- Outer housing of a plug-in surge module, locked in its bay until someone presses both ends by hand. Datum: module centre, z up from the bay floor.
- Bay: 18 mm pitch; end walls at y = ±22.65, opening 0.55°. Grooves across both, z = 25.4 to 27.5, reach y = ±23.55.
- Guide ribs on both end walls at x = ±5: 1.4 thick, 1.1 proud, 17 high, pointed.
- A panel with a 46 mm slot starts at z = 31.5; the hand reaches only what is in front.
- Inner frame: 15.5 x 42.6 at its foot, narrowing by 0.55° a side, up to z = 47.9, but only to 46.5 where y < 0. Its ends step in 1 mm from z = 8.5 to 42.5. Barbs 4.6 wide at z = 5 reach y = ±21.9.
- A signal flag, 11 x 4.2, shows at y = 17, just under the lid.
- A clear pane, 12 x 5 x 0.4, is glued under the lid's window, and a label, 36 long, 13.8 to 15.6 wide and 0.3 thick, on top of the lid.
- Flame-retardant; four mould slides at most.
- 400,000 a year.

The lock must sit deep in the bay while the fingers stay in front of the panel. So each end wall has a grip hinged at its top, z = 42.7, with ridges to press and a claw at its lower end.

Two slits, 19.2 mm long, free the grip. The claw catches about 0.6 mm in the groove. Fingers press mid-ridge, 5 mm below the hinge, which strains the 1.4 mm root by 3 x 1.4 x 0.6 / (5 x (3 x 15.4 - 5)) = 1.2%. PC-ABS V0 should bear that for a few changes, which has to be tested. The frame's 1 mm step leaves room for the movement, and stops the grip's lower end when it has gone in 1.1 mm. That strains the root by 3 x 1.4 x 1.1 / (5 x (3 x 17.8 - 5)) = 1.9%. A harder squeeze bends the grip further, between hinge and frame, so the test has to go as far as a strong hand can press.

Outside it measures 17.8 x 45 mm, and 45.4 mm over the ridges, so it passes the panel slot. The claws span 47 mm, and pass only when pressed in: by 0.6 mm each they span 45.8 mm. Their slopes see to that on the way in, the fingers on the way out. Flared slots in the ends find the bay's ribs and leave 0.15 mm a side.

The lid has a 9.4 x 2.3 mm window over the flag, smaller than the flag so that no edge shows. It is injection moulded with four slides, which form the ends and keep the sides square.

CAD program (FreeCAD, mm):

```python
"""Cartridge shell. The origin is at the module's centre, 18.5 mm below the bay floor."""

import math

import FreeCAD as App
import Part
from FreeCAD import Vector

DRAFT = 0.55
SLIDE = 0.15
PLAY = 0.2
SNAP_SLACK = 0.25
LEAN = math.tan(math.radians(DRAFT))
PITCH = 18
CORNER_R = 0.6
BAY_FLOOR = 18.5
RIB_X = 5
RIB_T = 1.4
RIB_H = 16
RIB_LEAD = (1.5, 3)
GROOVE_Z = (43.9, 46)
CLAW_W = 8
CLAW_Y = 23.5
CLAW_LAND = 0.5
SHELL, ROOM, TOP, CEILING, NOSE_R = (17.8, 45), (15.8, 42.8), 66.2, 65, 2
PAD, PAD_UNDER, PAD_RIM, PAD_R, CEILING_END = 67.8, 66.4, 0.7, 1, -11
LABEL_Y, LABEL_W, LABEL_R, LABEL_T, LABEL_Z = (-13.6, 22.4), (13.8, 15.6), 2.2, 0.3, 67.7
WINDOW, WINDOW_Y = (9.4, 2.3), 16.8
PANE = (12, 5)
PANE_SEAT = 0.1
SLIT_X, SLIT_W, SLIT_Z, GRIP_W, GRIP_TOP = 7.1, 1.4, (42, 61.2), 16, 63.8
DIMPLE_L, DIMPLE_R, DIMPLE_PITCH, DIMPLE_Z, DIMPLE_H, GRIP_SINK = 2.2, 0.5, (3.3, 2.1), 56.2, 0.3, 0.1
HATCH, HATCH_Y, HATCH_PITCH, HATCH_ANGLE, HATCH_GROOVE = (9.4, 2.6), -17.5, 0.9, 26, (0.6, 0.3)
GATE_WELL, GATE_Y, GATE_Z = (0.3, 3, 1.4), -16, 65.6
CATCH, CATCH_Z = (5, 2.5), 23.5

X, Y, Z = Vector(1, 0, 0), Vector(0, 1, 0), Vector(0, 0, 1)


def outline(points):
    """A polygon face."""
    return Part.Face(Part.makePolygon(points + points[:1]))


def both_sides(half):
    return half + [(-u, v) for u, v in half[::-1]]


def rounded(box, axis, radius):
    """A box with its four edges along an axis rounded."""
    edges = [e for e in box.Edges if abs(e.tangentAt(e.FirstParameter).dot(axis)) > 0.9]
    return box.makeFillet(radius, edges)


def label_shape(z, grow):
    """The label's face at height z, grown all round."""
    lean = (LABEL_W[1] - LABEL_W[0]) / 2 / (LABEL_Y[1] - LABEL_Y[0])
    slant = math.hypot(1, lean)
    # centre of the rounded corner
    x = LABEL_W[0] / 2 + LABEL_R * (lean - slant)
    y = LABEL_Y[0] + LABEL_R
    r = LABEL_R + grow
    end = LABEL_Y[1] + grow
    start = -math.atan(lean)
    half = [(x + r * slant + lean * (end - y), end)]
    for angle in (start, (start - math.pi / 2) / 2, -math.pi / 2):
        half.append((x + r * math.cos(angle), y + r * math.sin(angle)))
    p = [Vector(u, v, z) for u, v in both_sides(half)]
    curves = [
        Part.LineSegment(p[0], p[1]),
        Part.Arc(p[1], p[2], p[3]),
        Part.LineSegment(p[3], p[4]),
        Part.Arc(p[4], p[5], p[6]),
        Part.LineSegment(p[6], p[7]),
        Part.LineSegment(p[7], p[0]),
    ]
    return Part.Face(Part.Wire([c.toShape() for c in curves]))


def shell_room():
    height = PAD_UNDER - BAY_FLOOR
    x, y = ROOM[0] / 2, ROOM[1] / 2
    x2, y2 = x - height * LEAN, y - height * LEAN
    room = Part.makeWedge(-x, 0, -y, -y2, -x2, x, height, y, y2, x2)
    room.rotate(Vector(), X, 90)
    room.translate(Vector(0, 0, BAY_FLOOR))
    room = room.cut(Part.makeBox(2 * PITCH, SHELL[1] + CEILING_END, PAD - CEILING,
                                 Vector(-PITCH, -SHELL[1], CEILING)))
    # the pane lies inside, where gas presses it onto its seat
    w, l = PANE[0] + PLAY, PANE[1] + PLAY
    seat = Part.makeBox(w, l, PANE_SEAT, Vector(-w / 2, WINDOW_Y - l / 2, PAD_UNDER))
    return room.fuse(rounded(seat, Z, 1)).removeSplitter()


shell = Part.makeBox(SHELL[0], SHELL[1], TOP - BAY_FLOOR, Vector(-SHELL[0] / 2, -SHELL[1] / 2, BAY_FLOOR))
shell = shell.makeFillet(NOSE_R, [e for e in shell.Edges
                                  if e.CenterOfMass.z > TOP - 0.01 and e.CenterOfMass.y < -SHELL[1] / 2 + 0.01])


def pad_rim(shape):
    """The pad's top edges, but for the one beyond the shell's end."""
    return [e for e in shape.Edges if e.CenterOfMass.z > PAD - 0.01 and e.CenterOfMass.y < LABEL_Y[1]]


# raised pad under the label, with 45 degree slopes that end at the shell's top
pad = label_shape(TOP - 1, PAD_RIM + PAD - TOP).extrude(Vector(0, 0, PAD - TOP + 1))
pad = pad.makeChamfer(PAD - TOP, pad_rim(pad))
pad = pad.makeFillet(PAD_R, pad_rim(pad))
column = Part.makeBox(SHELL[0], SHELL[1], PAD + 1, Vector(-SHELL[0] / 2, -SHELL[1] / 2, 0))
shell = shell.fuse(pad).common(rounded(column, Z, CORNER_R)).removeSplitter()

shell = shell.cut(shell_room())
shell = shell.cut(label_shape(LABEL_Z, 0.1).extrude(Vector(0, 0, LABEL_T)))

u, v = (WINDOW[0] - WINDOW[1]) / 2, WINDOW[1] / 2
window = Part.Wire([
    Part.LineSegment(Vector(-u, -v, 0), Vector(u, -v, 0)).toShape(),
    Part.Arc(Vector(u, -v, 0), Vector(u + v, 0, 0), Vector(u, v, 0)).toShape(),
    Part.LineSegment(Vector(u, v, 0), Vector(-u, v, 0)).toShape(),
    Part.Arc(Vector(-u, v, 0), Vector(-u - v, 0, 0), Vector(-u, -v, 0)).toShape(),
])
window.translate(Vector(0, WINDOW_Y, CEILING))
shell = shell.cut(Part.Face(window).extrude(Vector(0, 0, LABEL_Z - CEILING)))

# the gate is sunk, clear of the next cartridge
shell = shell.cut(Part.makeBox(*GATE_WELL, Vector(SHELL[0] / 2 - GATE_WELL[0], GATE_Y - GATE_WELL[1] / 2,
                                                  GATE_Z - GATE_WELL[2])))

# hatched field
sections = []
for depth in 0, HATCH_GROOVE[1]:
    inset = depth * math.tan(math.radians(30))
    u, v = HATCH_GROOVE[0] / 2 - inset, HATCH[1] - inset
    corners = [(-u, -v), (u, -v), (u, v), (-u, v), (-u, -v)]
    sections.append(Part.makePolygon([Vector(a, b, TOP - depth) for a, b in corners]))
groove = Part.makeLoft(sections, True, True)
groove.rotate(Vector(), Z, -HATCH_ANGLE)
grooves = [groove.translated(Vector((i - 5) * HATCH_PITCH, HATCH_Y, 0)) for i in range(11)]
narrow = HATCH[0] / 2 - HATCH[1] * math.tan(math.radians(HATCH_ANGLE))
field = outline([Vector(a, HATCH_Y + b, TOP)
                 for a, b in both_sides([(HATCH[0] / 2, HATCH[1] / 2), (narrow, -HATCH[1] / 2)])])
shell = shell.cut(Part.makeCompound(grooves).common(field.extrude(Vector(0, 0, -1))))

# dimpled grips between two slits
face = SHELL[1] / 2 - GRIP_SINK
grip_z = SLIT_Z[0] - PLAY
grip = Part.makeBox(GRIP_W, 1, GRIP_TOP - grip_z, Vector(-GRIP_W / 2, face, grip_z))

ridges = []  # half-round ridges; their ends are flat
for i in range(4):
    for j in range(7):
        start = Vector((i - 1.5) * DIMPLE_PITCH[0] - DIMPLE_L / 2, face + DIMPLE_H - DIMPLE_R,
                       DIMPLE_Z + (j - 3) * DIMPLE_PITCH[1])
        ridges.append(Part.makeCylinder(DIMPLE_R, DIMPLE_L, start, X))

inner, through = face - 1.6, 3.2
openings = [
    # snap window
    Part.makeBox(CATCH[0], through, CATCH[1], Vector(-CATCH[0] / 2, inner, CATCH_Z - SNAP_SLACK)),
    # frees the grip's lower end
    Part.makeBox(2 * SLIT_X, through, SLIT_W, Vector(-SLIT_X, inner, SLIT_Z[0])),
]
half = RIB_T / 2 + SLIDE
flare = both_sides([(half + RIB_LEAD[0], 0), (half, RIB_LEAD[1]), (half - RIB_H * LEAN, RIB_H + 1.5)])
for side in -1, 1:
    slit = Part.makeBox(SLIT_W, through, SLIT_Z[1] - SLIT_Z[0],
                        Vector(side * SLIT_X - SLIT_W / 2, inner, SLIT_Z[0]))
    openings.append(rounded(slit, Y, 0.4))
    # flared slots for the bay's ribs
    slot = outline([Vector(side * RIB_X + a, inner, BAY_FLOOR + b) for a, b in flare])
    openings.append(slot.extrude(Vector(0, through, 0)))

# claws latch in the bay, and let go when the grips are pinched
top = GROOVE_Z[1] - PLAY
claw = outline([Vector(-CLAW_W / 2, a, b) for a, b in
                [(face, SLIT_Z[0] + SLIT_W), (CLAW_Y, top - CLAW_LAND), (CLAW_Y, top), (face, top)]])
claw = claw.extrude(Vector(CLAW_W, 0, 0))

for turn in 0, 180:
    shell = shell.cut(grip.rotated(Vector(), Z, turn))
    shell = shell.fuse([ridge.rotated(Vector(), Z, turn) for ridge in ridges])
    shell = shell.cut([opening.rotated(Vector(), Z, turn) for opening in openings])
    shell = shell.fuse(claw.rotated(Vector(), Z, turn))

result = shell.removeSplitter()
Part.show(result)
```
